- Closes the screw holes in the top of a linear table's carriage, so that dust and chips do not fall onto the guides below.
- Hole: 7 mm across and 1.8 mm deep, then a ledge where it narrows to 6 mm. The metal is anodised aluminium.
- A flat payload plate is bolted over it, so nothing may stand above the surface.
- It is pushed in by hand after the guides are set, and must stay in when the carriage is turned over.
- No load; room temperature, some grease.
- Sixteen per table, 12,800 a year.

At 12,800 a year a small moulded part pays for its tool, and polypropylene is cheap, tough and unharmed by grease.

The plug is a plain disc 1.5 mm thick. Resting on the ledge, it ends 0.3 mm below the surface, so the payload plate never touches it. The lower 1.1 mm is a barb all round, 7.2 mm across, which is squeezed by 0.2 mm and holds without glue. A 0.4 mm chamfer under it starts the plug in the hole by hand. Above the barb the disc steps in to 6.9 mm, so its visible rim goes in freely. The step is also where the mould parts, which keeps any flash below the surface.

The part in CadQuery (millimetres):

```python
"""Hole plug."""

import cadquery as cq

PLUG_D = 7
PLUG_T = 1.5
PLUG_PLAY, PLUG_GRIP, PLUG_BARB_H, PLUG_TAPER = 0.1, 0.2, 1.1, 0.4  # a barb all round holds it

plug = (
    cq.Workplane("XY")
    .circle((PLUG_D + PLUG_GRIP) / 2)
    .extrude(PLUG_BARB_H)
    .faces("<Z")
    .chamfer(PLUG_TAPER)
    .union(
        cq.Workplane("XY", origin=(0, 0, PLUG_BARB_H))
        .circle((PLUG_D - PLUG_PLAY) / 2)
        .extrude(PLUG_T - PLUG_BARB_H)
    )
)

result = plug
```
